A 4 mm aluminium lid closes a vehicle's hull and doubles as its load deck, so it needs support from below between two side rails whose inner faces are 256 mm apart. Each support must touch the lid's underside, lift out for access to the battery, and be held at each end by one M6 screw that comes through the rail 8 mm below that underside and reaches 13 mm past the rail's face. At worst one support takes the whole 500 N deck load at its middle; the battery's top lies 40 mm below the lid, and 600 supports are needed a year.

The support is a beam with a thread in each end. I saw it from 16 mm square 6061-T6 bar and tap the ends, with no other machining.

With 500 N at mid-span the moment is 500 × 255 / 4 = 32 N m. On a section modulus of 16³ / 6 = 683 mm³ that gives 47 MPa, far below the alloy's yield. The bar sags about 0.5 mm, so the lid stays flat enough. A 16 mm section also puts the screw axis, 8 mm below the lid, at the centre of the bar.

The length is 255.4 mm, 0.6 mm less than the gap, so the bar drops in between painted rails and the screws close the play. The M6 threads are 22 mm deep for about 13 mm of screw, so the screw never bottoms before it clamps.

The model, in FreeCAD:

```python
"""Cross member."""

import math
import FreeCAD as App
import Part
from FreeCAD import Vector

HULL_Y = 150
SIDE_T = 6
INSIDE_Y = HULL_Y - SIDE_T
RAIL_W = 16
CROSS_BAR = 16
CROSS_L = 2 * (INSIDE_Y - RAIL_W) - 0.6  # it drops in between the welded, coated rails, and its screws draw them up


def tan(degrees):
    return math.tan(math.radians(degrees))


def drilled(d, start, way, depth, thread, thread_depth):
    """A blind hole with the drill's point, and the thread in its mouth."""
    mouth = Part.makeCylinder(thread / 2, thread_depth, start, way)
    hole = Part.makeCylinder(d / 2, depth, start, way)
    point = Part.makeCone(d / 2, 0, d / 2 / tan(59), start + way * depth, way)
    return mouth.multiFuse([hole, point]).removeSplitter()


COARSE = {3: 0.5, 4: 0.7, 5: 0.8, 6: 1, 8: 1.25, 10: 1.5}


def tap_drill(m):
    return round(m - COARSE[m] + 0.01, 1)


def tapped(m, start, way, depth):
    return drilled(tap_drill(m), start, way, depth + 3 * COARSE[m], m, depth)


BAR_TAP = 22
width = CROSS_BAR
height = CROSS_BAR
half = CROSS_L / 2
m = 6

bar = Part.makeBox(width, 2 * half, height, Vector(-width / 2, -half, -height / 2))
for s in (-1, 1):
    bar = bar.cut(tapped(m, Vector(0, s * half, 0), Vector(0, -s, 0), BAR_TAP))

result = bar.removeSplitter()
Part.show(result)
```
